Design the outer half of a folding drone arm, which carries a motor pod. Measure x outward from the fold. A hinge socket of 40.3 mm bore holds the inner end from x = 14 to 70, by glue and M4 set screws at x = 56, top and bottom. The pod's clamp, 40.2 mm in bore, covers x = 393 to 505; it has a 4 mm dowel standing in from the top at x = 468, which must stop and clock the arm, and M3 set screws on both sides at x = 435 and 453. The rotor lifts 265 N at x = 455. Two 6 mm leads, a signal lead and an 8 mm hose run inside, and the hose has to leave underneath near x = 250. The arm meets pesticide and washing. We need 1,800 a year.

Both clamps call for a 40 mm outside diameter. A 1.5 mm wall leaves a 37 mm bore for leads and hose. At the socket's mouth, 265 N x 385 mm = 102 N m on a section modulus of 1,683 mm³ gives 61 MPa, so 7075-T6 has ample reserve.

Drawn tube is sawn to 461 mm, slotted and drilled in a jig; it needs no tooling of its own. The hose slot is 44 x 10 mm with round ends. It has to sit underneath, on the stretched side, but the moment there is down to about 59 N m and the stress to about 45 MPa.

The outer end has an open notch, 4.1 mm wide, whose round bottom meets the dowel. It sits beyond the rotor's axis, where the tube bears hardly any bending. Holes of 4.2 and 3.2 mm let the set screws lock into the wall. Anodising protects the tube from spray.

The model, in FreeCAD:

```python
"""Outer tube."""

import math
import FreeCAD as App
import Part
from FreeCAD import Vector

ROTOR_R = 1050
TUBE_D, TUBE_WALL = 40, 1.5
UP, DOWN = Vector(0, 0, 1), Vector(0, 0, -1)
KEY_NOTCH = 4.1
KEY_IN = 7
FOLD_R = 595
OUTER_SEAT = 14
SET_SCREW_X = 56
POD_TUBE_END = 20
HOSE_SLOT = (44, 10)
OUTER_SLOT_X = -205
SIDE_HOLE_X = (-20, -2)


def polar(r, angle):
    return r * math.cos(math.radians(angle)), r * math.sin(math.radians(angle))


def drilled(at, way, d, depth):
    return {"at": Vector(*at), "along": Vector(*way), "d": d, "depth": depth}


def cut_holes(part, table):
    """Cuts a table of holes out of the part that is being built."""
    for hole in table:
        way = hole["along"]
        part = part.cut(Part.makeCylinder(hole["d"] / 2, hole["depth"] + 1, hole["at"] - way, way))
    return part


def tube(d, wall, x0, x1):
    start, along = Vector(x0, 0, 0), Vector(1, 0, 0)
    outer = Part.makeCylinder(d / 2, x1 - x0, start, along)
    return outer.cut(Part.makeCylinder(d / 2 - wall, x1 - x0, start, along))


def slot(x, centres, width, way):
    """A slot along x, centred at x, from the tube's axis out along way."""
    x0, x1, r = x - centres / 2, x + centres / 2, width / 2
    a, b = Vector(x0, -r, 0), Vector(x1, -r, 0)
    c, d = Vector(x1, r, 0), Vector(x0, r, 0)
    outline = Part.Wire([
        Part.LineSegment(a, b).toShape(),
        Part.Arc(b, Vector(x1 + r, 0, 0), c).toShape(),
        Part.LineSegment(c, d).toShape(),
        Part.Arc(d, Vector(x0 - r, 0, 0), a).toShape(),
    ])
    return Part.Face(outline).extrude(way * TUBE_D)


def round_the_arm(x, angle, r):
    """The point at x on a cylinder of radius r round the arm, angle from +y toward +z, and the way in."""
    y, z = polar(1, angle)
    return (x, r * y, r * z), (0, -y, -z)


OUTER_FIXINGS = [(SET_SCREW_X, a) for a in (90, 270)]
OUTER_TUBE_X = (OUTER_SEAT, ROTOR_R - FOLD_R + POD_TUBE_END)
OUTER_SLOT = ROTOR_R - FOLD_R + OUTER_SLOT_X
POD_FIXINGS = [(x, a) for x in SIDE_HOLE_X for a in (0, 180)]
OUTER_TUBE_HOLES = [
    *(drilled(*round_the_arm(x, a, TUBE_D / 2), 4.2, 5) for x, a in OUTER_FIXINGS),
    *(drilled(*round_the_arm(ROTOR_R - FOLD_R + x, a, TUBE_D / 2), 3.2, 5) for x, a in POD_FIXINGS),
]

end = OUTER_TUBE_X[1]
part = tube(TUBE_D, TUBE_WALL, *OUTER_TUBE_X)
part = part.cut(slot(OUTER_SLOT, HOSE_SLOT[0] - HOSE_SLOT[1], HOSE_SLOT[1], DOWN))
part = part.cut(slot(end, 2 * KEY_IN, KEY_NOTCH, UP))
part = cut_holes(part, OUTER_TUBE_HOLES)

result = part.removeSplitter()
Part.show(result)
```
